A sack claw hangs under a robot's tool flange, and its cylinders reach 140 mm above the claw's own mounting plate. At that radius the robot's arm passes 150 mm above the flange, and 50 mm must stay free between them. This part sets the distance and keeps claw and flange on one axis. The flange has an 80 mm recess 8 mm deep, and six M10 threads and a 10 mm dowel hole on a 125 mm circle, the dowel hole midway between two threads. The plate has a 60 mm bore, 19 mm deep, and a 10 mm dowel hole in line with the flange's, and its screws run up through this part. Flange and dowel also pass 600 N m of peak torque. Mass counts against the payload. Make 400 a year.

The clearance decides the height. The cylinders need 140 + 50 − 150 = 40 mm between flange and plate, and I make it 46 mm, which leaves 56 mm free.

A solid round spacer is stiff and simple, and in 6061-T6 aluminium it weighs about 2.3 kg. It is turned from a slug 160 mm across, so the screws on their 125 mm circle lie well inside the faces they clamp. A pilot of 80 mm enters the flange by 7 mm, short of the recess's floor, and one of 60 mm enters the plate by 6 mm. Both have 0.04 mm of play. A 44 mm bore runs through the middle.

Six 11 mm holes let the M10 screws pass from plate to flange, so one set of screws clamps the whole stack. The dowel hole is reamed right through at 10 mm. One long dowel can then fix the angle of flange, hub and plate together.

The model, in FreeCAD:

```python
"""Claw hub."""

import math
import FreeCAD as App
import Part
from FreeCAD import Vector

LEAD_IN = 0.5
CLEAR = {3: 3.4, 4: 4.5, 5: 5.5, 6: 6.6, 8: 9, 10: 11, 12: 13.5, 16: 17.5, 24: 25}
SLIP = 0.04


def polar(r, degrees):
    return (r * math.cos(math.radians(degrees)), r * math.sin(math.radians(degrees)))


def circle_of(count, pcd, first=0):
    return [polar(pcd / 2, first + 360 * k / count) for k in range(count)]


TOOL_PCD = 125
TOOL_RECESS = 80
TOOL_STEP = 8
TOOL_HOLES, TOOL_DOWEL = circle_of(6, TOOL_PCD, 30), polar(TOOL_PCD / 2, 0)
HUB_D = 160
HUB_H = 46
HUB_PILOT = (60, 6)


def spin(profile):
    """Revolves a profile of (diameter, z) about Z."""
    points = [Vector(d / 2, 0, z) for d, z in profile]
    face = Part.Face(Part.makePolygon(points + points[:1]))
    return face.revolve(Vector(0, 0, 0), Vector(0, 0, 1), 360)


def drill(spot, d):
    """A through hole in the flange."""
    return Part.makeCylinder(d / 2, HUB_H + 2, Vector(spot[0], spot[1], -HUB_H - 1))


start = -HUB_H - HUB_PILOT[1]
top = TOOL_STEP - 1
pilot = HUB_PILOT[0] - SLIP
spigot = TOOL_RECESS - SLIP
bore = 44
c = LEAD_IN

outside = [
    (pilot - 2 * c, start),
    (pilot, start + c),
    (pilot, -HUB_H),
    (HUB_D - 2 * c, -HUB_H),
    (HUB_D, -HUB_H + c),
    (HUB_D, -c),
    (HUB_D - 2 * c, 0),
    (spigot, 0),
    (spigot, top - c),
    (spigot - 2 * c, top),
]
inside = [
    (bore + 2 * c, top),
    (bore, top - c),
    (bore, start + c),
    (bore + 2 * c, start),
]

piece = spin(outside + inside)
screws = [drill(spot, CLEAR[10]) for spot in TOOL_HOLES]
dowel = drill(TOOL_DOWEL, 10)

result = piece.cut(screws + [dowel])
Part.show(result)
```
